- First gear on the servomotor of each of a welding robot's three main axes; 3,000 a year.
- Datum: the end of the motor's shaft.
- The shaft is 19 mm thick, with a 10 mm bore 15 deep in its end and a 3 mm hole across it, 3 mm from the end.
- Mating wheel: module 1, 20°, 144 teeth, shift −0.4, teeth from 4 to 18 beyond the shaft's end; centres 78.5 apart. The ratio is to be 13 to 144.
- Free length beyond the shaft: 25.
- Torque: 10.8 N m peak, both ways; up to 4,000 rpm.
- Runs in gear oil.
- The motor's bearings must not take a pressing force at assembly.

With 13 teeth of module 1 the root circle is only 11.3 mm, too small to bore for a 19 mm shaft. The pinion therefore carries its own 10 mm shank, which enters the motor's shaft for 14 mm. It goes in chilled, so no force passes through the motor's bearings. A 3 mm cross pin secures it: 10.8 N m puts 10.8 / 0.010 = 1,080 N on each of its two shear planes, or 153 MPa.

The teeth are 16 wide and overlap the wheel by 1 mm at each end. A shift of +0.4 keeps the hob from undercutting so few teeth, and suits the wheel's −0.4.

A tooth here meets the wheel eleven times for each turn of that wheel, so 16MnCr5 is hobbed and case-hardened. The shank is ground afterwards to its fit.

CAD program (CadQuery, mm):

```python
"""Motor pinion."""

import math
import cadquery as cq

SNUG = 0.01
PRESSURE_ANGLE = 20
BACKLASH = 0.025  # in modules, taken off each tooth: room for growth in hardening, run-out and the place of the bores
EDGE = 0.3  # chamfer at the outer corners

MOTOR_BORE = 10
SHANK_L = 14  # of a pinion in a motor's shaft
SHANK_PIN = 3  # its cross pin: diameter, and distance from the shaft's end
MODULE, TEETH, SHIFT = 1, 13, 0.4
Z0, Z1 = -19, -3  # z = 0 is the end of the motor's shaft

TIP_DIAMETER = MODULE * (TEETH + 2 + 2 * SHIFT)
NECK = round(TIP_DIAMETER - 4.5 * MODULE - 0.05, 1)


def polar(r, angle):
    return r * math.cos(math.radians(angle)), r * math.sin(math.radians(angle))


def flank(r):
    """Half the angle, in degrees, that an involute tooth takes up at radius r."""
    alpha, pitch_r = math.radians(PRESSURE_ANGLE), MODULE * TEETH / 2
    roll = math.acos(min(1, pitch_r * math.cos(alpha) / r))
    thickness = MODULE * (math.pi / 2 + 2 * SHIFT * math.tan(alpha) - BACKLASH)
    return math.degrees(thickness / (2 * pitch_r) + math.tan(alpha) - alpha - math.tan(roll) + roll)


def make_blank():
    """Blank and cross hole of a pinion whose shank is pinned in a motor's shaft. It goes in chilled, which spares the motor's bearings."""
    tip, neck, shank = TIP_DIAMETER / 2, NECK / 2, (MOTOR_BORE + SNUG) / 2
    neck_edge = min(EDGE, 0.4 * (neck - shank))
    blank = (
        cq.Workplane("XZ")
        .polyline([
            (0, Z0),
            (tip - EDGE, Z0),
            (tip, Z0 + EDGE),
            (tip, Z1 - EDGE),
            (tip - EDGE, Z1),
            (neck, Z1),
            (neck, -neck_edge),
            (neck - neck_edge, 0),
            (shank, 0),
            (shank, SHANK_L - EDGE),
            (shank - EDGE, SHANK_L),
            (0, SHANK_L),
        ])
        .close()
        .revolve(360, (0, 0, 0), (0, 1, 0))
    )
    pin_hole = (
        cq.Workplane("YZ")
        .center(0, SHANK_PIN)
        .circle(SHANK_PIN / 2)
        .extrude(MOTOR_BORE / 2 + 1, both=True)
    )
    return blank.cut(pin_hole)


def make_gaps():
    """The space around the spur teeth; a tooth stands on +x."""
    tip = TIP_DIAMETER / 2
    root = tip - 2.25 * MODULE
    foot = MODULE * TEETH / 2 * math.cos(math.radians(PRESSURE_ANGLE))
    side = [(r, flank(r)) for r in (foot, (foot + tip) / 2, tip + 0.05)]
    half = side[0][1]

    gaps = cq.Workplane("XY", origin=(0, 0, Z0)).circle(tip + 1).moveTo(*polar(foot, -half))
    for k in range(TEETH):
        here, there = 360 * k / TEETH, 360 * (k + 1) / TEETH
        rise, fall = ([polar(r, here + way * a) for r, a in side] for way in (-1, 1))
        gaps = (
            gaps.threePointArc(rise[1], rise[2])
            .lineTo(*fall[2])
            .threePointArc(fall[1], fall[0])
            .lineTo(*polar(root, here + half))
            .lineTo(*polar(root, there - half))
        )
        if k < TEETH - 1:
            gaps = gaps.lineTo(*polar(foot, there - half))
    return gaps.close().extrude(Z1 - Z0)


result = make_blank().cut(make_gaps())
```
